At the outer edge of a wheelchair lift's platform, one cross member closes the frame and carries the hinged flap that stops the chair rolling off.

Measured from the flap's hinge axis, with y from the platform's middle:

- four box tubes, 25 mm wide and 30 mm high, are welded on from behind at y = ±130 and ±416.5; their tops are 16 mm above the axis;
- grating lies on top, level with the tubes;
- the flap turns on two shoulder screws, M12 with 18 mm of thread, seated on this part's ends at y = ±429;
- the flap's ears are centred 15.5 mm outside those ends and can push with 3.6 kN each;
- two spring wires slide along the underside near y = ±392.

A chair's wheels roll over it; take 1,780 N midway between two tubes. Wet, gritty and salted. 2,000 a year.

The hinge screws decide the section: they need deep threads in the ends, which a box tube cannot give. So the bar is solid S355 flat, 30 × 20 mm, sawn to 858 mm, then drilled and tapped M12 in each end and powder coated with the platform.

Its 30 mm height matches the tubes, so top and bottom run level: the grating lies flat and the spring wires slide on a plain face. The 20 mm thickness leaves 4 mm of metal each side of the M12 thread. The threads are 21 mm deep for screws of 18 mm, with the drill point going on to 27 mm.

Wheels are no problem. 1,780 N in the middle of the widest gap, 286.5 mm between an inner and an outer tube, bends it to 1,780 × 286.5 / 4 / 3,000 = 42 MPa.

The threaded holes sit on the hinge axis, 1 mm below the bar's mid-height. The tapping is done after welding, so that the two pivots stay in line.

The part in OpenSCAD (millimetres):

```openscad
// Nose bar.

$fn = 96;

CLEAR_W = 864;
DECK_Z = 16;
GUARD_T = 3;
RUNNER_H = 30;
NOSE_W = 20;
DECK_Y = CLEAR_W / 2 - GUARD_T;
EPS = 0.01;

// Stepped hole into the -Y end
module end_hole() {
    translate([0, -DECK_Y - EPS, 0])
        rotate([-90, 0, 0]) {
            cylinder(r = 6, h = 21 + EPS);  // M12
            cylinder(r = 5.1, h = 27 + EPS);
        }
}

difference() {
    translate([0, 0, DECK_Z - RUNNER_H / 2])
        cube([NOSE_W, 2 * DECK_Y, RUNNER_H], center = true);
    for (a = [0, 180])
        rotate([0, 0, a])
            end_hole();
}
```
